Three cables leave each motor cover of a hosed-down robot through the neck of a rubber boot. Something must hold them apart there and stop water from running in along them.

- Neck: a round pocket of 36.4 mm bore, 9 mm long, between two soft beads of 33.4 mm bore. In one boot of three, a duct's end takes up 3 mm of that length.
- Cables, measured from the neck's centre: 11 mm across at (−4.5, 0), 6 mm at (4.5, −7.5) and 5 mm at (4.5, 7.5).
- The cables' far ends are bare when this part is fitted, so they can be threaded through.
- Light pulls by hand only. Water and detergent.
- Quantity: 450 a year, all alike.

The part has to seal on four round surfaces at once, so I make it a plain disc of silicone and let squeeze do the work. A disc with straight holes needs no mould: it is laser cut from sheet.

It is 38.4 mm across in a 36.4 mm pocket, so the boot's neck stretches about 5% around it. The holes are cut at nine tenths of each cable: 9.9, 5.4 and 4.5 mm. Since the cables can be threaded from their bare ends, the disc needs no slits, which would leak.

A thickness of 6 mm is what the pocket leaves beside the duct's end, so one disc serves all three boots. The thinnest rubber between two holes is 4 mm, and the holes stay more than 7 mm from the rim.

CAD program (CadQuery, mm):

```python
"""Cable bracket. A rubber disc that grips and seals the cables in the boot's neck."""

import cadquery as cq

RELEASE_CABLE = 5
BRACKET_D = 38.4
BRACKET_T = 6
BRACKET_GRIP = 0.9  # hole over cable
BRACKET_HOLES = {"power": (-4.5, 0, 11), "encoder": (4.5, -7.5, 6), "release": (4.5, 7.5, RELEASE_CABLE)}  # x, y, cable

result = cq.Workplane("XY").circle(BRACKET_D / 2).extrude(BRACKET_T)
for x, y, d in BRACKET_HOLES.values():
    result = result.cut(cq.Workplane("XY").center(x, y).circle(BRACKET_GRIP * d / 2).extrude(BRACKET_T))
```
